- Connects a clock's hammer head to the collet that swings it.
- Datum: the collet's axis. The collet is 5 mm across with a 2.5 mm bore, empty at this height. The head is a brass disc, 10 mm across, about 2.4 g, centred 41.1 mm away.
- Both can be drilled to suit and joined for good.
- The collet comes to a dead stop with the head's striking pad 0.3 mm short of the gong. The head must run on to hit the gong, then spring back clear so that it can ring.
- That 0.3 mm is set by hand on the finished clock.
- Up to 180 blows a day, indoors.
- Quantity: 300 a year.

This link has to be a spring at the blow, yet soft enough to take a set when the gap is adjusted. A straight piece of bright C45 wire, not hardened, does both. It is cut to length and its ends are broken 0.1 mm.

I choose 1.2 mm diameter. From the collet's surface to the head's centre is 38.6 mm, so the stiffness is 3 × 21,000 / 38.6³ = 1.1 N/mm. About 0.33 N at the head closes the 0.3 mm gap. I expect an overrun near 0.7 mm, to be tried on a clock; that would put about 175 MPa at the root, which the wire bears without bending for good.

The length is 41 mm. The wire passes right through the collet, so both of its walls hold it, and enters the head by 2.4 mm. Both ends are soft soldered.

The model, in CadQuery:

```python
"""Hammer stem.

Z = 0 is the end at the collet's far side, 2.5 mm behind the collet's axis; the wire runs along +Z to the head.
"""

import cadquery as cq

STEM_D = 1.2
STEM_L = 41

result = (
    cq.Workplane("XY")
    .circle(STEM_D / 2)
    .extrude(STEM_L)
    .faces("<Z or >Z")
    .edges()
    .chamfer(0.1)
)
```
